Please design the plate under the wearer's shoe on our exoskeleton. It links the shoe to an ankle bracket on the outer side of the foot. Left and right are both needed, 200 a year in all.

Datum: the foot's centreline, directly beneath the ankle axis. The shoe is about 290 mm long and 105 mm wide, reaching 80 mm behind the datum. The bracket's foot, 50 mm fore and aft by 58 mm across, sits 78.5 mm outward. It has six M5 screws from above, at 0 and ±17 mm fore and aft and ±23 mm across. An 8 mm hex key must reach two adjusters from below, ±14 mm fore and aft on the bracket's centre. A plastic heel cup of 45 mm inner radius, centred 35 mm behind the datum, is screwed to the edge. Its sides run straight on to 65 mm forward of the datum, and a notch in each, from 50 mm forward to 36 mm behind, leaves room for the link to the bracket. A toe strap needs two M4 screws a side, 129 and 151 mm forward and 36 mm off the centreline. A rubber tread is bonded underneath.

The worst load is 1,000 N on the ball of the foot, 145 mm forward, with the ankle locked. It must be light.

The bracket stands beside the shoe, so the load reaches it through a side tab that bends and twists. With a tab 54 mm wide and 12 mm thick, 1,000 N × 50 mm gives 39 MPa in bending, and 1,000 N × 145 mm gives 65 MPa of shear in torsion. The corners add to that: I estimate 180 MPa at the front one, so it gets a 20 mm radius, the rear 6 mm. This is close to the fatigue limit of anodised 7075 and needs a test.

The outline is 292 mm long and 110 mm wide at the ball, and follows the 45 mm heel. Seven slots, 22 mm wide, take mass out under the shoe and keep clear of the tab.

The blank is laser-cut with stock, and every edge is milled, which removes the rough cut where cracks would start. The 12 mm thickness also holds five M3 threads in the edge for the heel cup. Two 11 mm holes admit the key. Turned over, the plate fits the other foot.

The model, in CadQuery:

```python
"""Sole plate. The origin is the brief's datum, at mid-thickness; x points rearward, y inward and z up."""

import math
import cadquery as cq

HIP_FACE = 205  # from the wearer's centre plane to the outer face of the exoskeleton's thigh link
SIDES = (-1, 1)
PITCH = {2.5: 0.45, 3: 0.5, 4: 0.7, 5: 0.8, 6: 1, 8: 1.25, 12: 1.75}


def grid(xs, ys):
    return [(x, y) for y in ys for x in xs]


LINK_GAP, BAR_T = 0.5, 12
LINK_T = 17
KNEE_FACE = HIP_FACE - LINK_T - LINK_GAP
ANKLE_PLANE = KNEE_FACE - LINK_T + BAR_T / 2
PLUNGER_X = 14
PLUG_ACCESS = 11
STIRRUP_FOOT = 58
STIRRUP_BOLTS = grid((-17, 0, 17), (-23, 23))
FOOT_CENTRE = 98
SOLE_T = 12
TAB_W, TAB_BLENDS = 54, (20, 6)  # 1000 N on the ball of the foot, with the ankle on its stop, stress the front blend with 180 MPa
SOLE_SLOT_W, SOLE_SLOTS = 22, [(-204, -128, 14), (-194, -128, -14), (-122, -58, 28), (-122, -58, 0), (-122, -64, -28),
                               (-46, 50, 24), (-4, 66, -4)]  # front end, rear end and y; under the shoe
HEEL, BALL_OF_FOOT, TOE = (35, 0, 45), (-145, 0, 55), (-176, 7, 36)  # x, y inward, radius
ARCH_X, ARCH_R = -65, 100  # the heel cup ends here, and the sole begins to widen
TOE_STRAP_X, TOE_SCREW_Y = -140, 36
HEEL_SCREW_ANGLES, HEEL_SCREW_X, HEEL_THREAD_L = (-70, 0, 70), -57, 6


def core_depth(thread, depth):
    return depth + 3 * PITCH[thread]


def tapped_hole(thread, depth):
    core, floor = (thread - PITCH[thread]) / 2, -core_depth(thread, depth)
    return (
        cq.Workplane("XZ")
        .polyline([(0, 0), (thread / 2, 0), (thread / 2, -depth), (core, -depth), (core, floor), (0, floor - 0.36 * core)])
        .close()
        .revolve(360, (0, 0, 0), (0, 1, 0))
    )


def tangent(post, following):
    """The ends of the straight that joins two arcs (x, y, radius); a negative radius turns clockwise."""
    (x0, y0, r0), (x1, y1, r1) = post, following
    apart = math.hypot(x1 - x0, y1 - y0)
    heading = math.atan2(y1 - y0, x1 - x0) - math.asin((r1 - r0) / apart)
    right, ahead = math.sin(heading), math.cos(heading)
    return (x0 + r0 * right, y0 - r0 * ahead), (x1 + r1 * right, y1 - r1 * ahead)


SOLE_TAB = ANKLE_PLANE - FOOT_CENTRE + STIRRUP_FOOT / 2
SOLE_BOLTS = [(x, FOOT_CENTRE - ANKLE_PLANE - z) for x, z in STIRRUP_BOLTS]
TOE_BOLTS = grid((TOE_STRAP_X - 11, TOE_STRAP_X + 11), (-TOE_SCREW_Y, TOE_SCREW_Y))
HEEL_BOLTS = [  # x, y and the direction that points out of the rim
    (HEEL_SCREW_X, -HEEL[2], -90),
    *[(HEEL[0] + HEEL[2] * math.cos(math.radians(angle)), HEEL[2] * math.sin(math.radians(angle)), angle)
      for angle in HEEL_SCREW_ANGLES],
    (HEEL_SCREW_X, HEEL[2], 90),
]


def sole_blank():
    """A left sole; turned over it is a right one. A key reaches the bracket's adjusters through the holes in its tab."""
    inner, outer = ((ARCH_X, k * (HEEL[2] + ARCH_R), -ARCH_R) for k in (1, -1))
    posts = [HEEL, inner, BALL_OF_FOOT, TOE, BALL_OF_FOOT, outer, HEEL]
    straights = [tangent(post, following) for post, following in zip(posts, posts[1:])]
    first, end = straights[0]
    rim = cq.Workplane("XY").moveTo(*first).lineTo(*end)
    for start, end in straights[1:]:
        rim = rim.tangentArcPoint(start, relative=False).lineTo(*end)
    blank = rim.tangentArcPoint(first, relative=False).close().extrude(SOLE_T / 2, both=True)

    tab = (
        cq.Workplane("XY")
        .box(TAB_W, SOLE_TAB + 1, SOLE_T)
        .edges("|Z")
        .fillet(4)
        .translate((0, -(SOLE_TAB + 1) / 2, 0))
    )
    blank = blank.union(tab)
    for k, radius in zip(SIDES, TAB_BLENDS):
        blank = blank.edges(cq.selectors.NearestToPointSelector((k * TAB_W / 2, -HEEL[2], 0))).fillet(radius)
    return blank


sole = (
    sole_blank()
    .faces(">Z").workplane(origin=(0, 0, 0))
    .pushPoints(grid((-PLUNGER_X, PLUNGER_X), [FOOT_CENTRE - ANKLE_PLANE]))
    .hole(PLUG_ACCESS)
    .faces(">Z").workplane(origin=(0, 0, 0))
    .pushPoints(SOLE_BOLTS)
    .hole(5)
    .faces(">Z").workplane(origin=(0, 0, 0))
    .pushPoints(TOE_BOLTS)
    .hole(4)
)

for front, rear, y in SOLE_SLOTS:
    slot = (
        cq.Workplane("XY")
        .center((front + rear) / 2, y)
        .slot2D(rear - front, SOLE_SLOT_W)
        .extrude(SOLE_T, both=True)
    )
    sole = sole.cut(slot)

for x, y, angle in HEEL_BOLTS:
    hole = (
        tapped_hole(3, HEEL_THREAD_L)
        .rotate((0, 0, 0), (0, 1, 0), 90)
        .rotate((0, 0, 0), (0, 0, 1), angle)
        .translate((x, y, 0))
    )
    sole = sole.cut(hole)

result = sole
```
